A pod's door is locked by two cams, each turned 90° by a key. In transit, vibration must not turn them. One spring per cam holds it in both end positions; 60,000 springs a year.

Measured in mm from the cam's axis:
- The cam's rim has radius 38 and is 3 thick. Its notches are 1.5 deep, with floors 4.2 wide and flanks at 45°.
- Two seats take the spring's ends. Their slots lie 40.4 from the axis, are 1.9 wide and 8 deep, and measure 64.8 from end to end. The seats' inner edges are 58 apart.
- Floor and cover leave 16.5 along the cam's axis.
- Cam and spring have 0.5 of play in all; the spring must still press in the notch.
- It may add 0.5 N m to the key's torque.
- No bare metal; pure water and 60 °C in washing.

With metal excluded, the spring is a moulded leaf. It stays loaded for its whole life, also at 60 °C, so I choose PEEK, which creeps little.

The leaf is 64 mm long, 16.1 mm wide and 1.5 mm thick. Its nose is 4 mm across, a little less than the notch's floor, with a round tip. It is moulded 0.9 mm too long for the notch: play takes 0.5 mm, and 0.4 mm remains as preload.

To leave the notch it bends 1.9 mm. Over 58 mm, at 3.6 GPa, its rate is about 4 N/mm, leaving out twist, so the nose presses with about 8 N. With friction on the 45° flank that asks some 0.4 N m at the rim. The stress is 8 x 58 / 4 / 6 = 19 MPa, which is low for PEEK.

The mould fills from one end, so no weld line crosses the leaf where it bends.

The model, in CadQuery:

```python
"""Cam spring."""

import cadquery as cq

DOOR_T, PANEL, COVER_T, PLAY = 22, 3, 2.5, 0.2
TRAY = DOOR_T - PANEL
CAM_R = 38
LEAF_X, LEAF_L, LEAF_T, NOSE_R = CAM_R + 2.5, 64, 1.5, 2
DETENT_DEPTH = 1.5


def make_cam_spring():
    """A leaf, seated at both ends, whose nose points along +Z into the cam's notches.

    The origin is the middle of the leaf; the cam's axis runs parallel to X, at z = LEAF_X.
    """
    reach = LEAF_X - CAM_R + DETENT_DEPTH + 0.9  # drawn 0.9 into the notch's floor: 0.5 of play and 0.4 of preload
    leaf = cq.Workplane("XY").box(TRAY - COVER_T - 2 * PLAY, LEAF_L, LEAF_T)
    nose = (
        cq.Workplane("YZ")
        .polyline([(NOSE_R + 0.3, 0), (NOSE_R, reach), (-NOSE_R, reach), (-NOSE_R - 0.3, 0)])
        .close()
        .extrude(8, both=True)
        .edges("|X and >Z")
        .fillet(NOSE_R - 0.1)
    )
    draft = cq.Workplane("XY", origin=(0, 0, -LEAF_T)).rect(17, 2 * LEAF_L).extrude(6 + LEAF_T, taper=8)
    return leaf.union(nose.intersect(draft))


result = make_cam_spring()
```
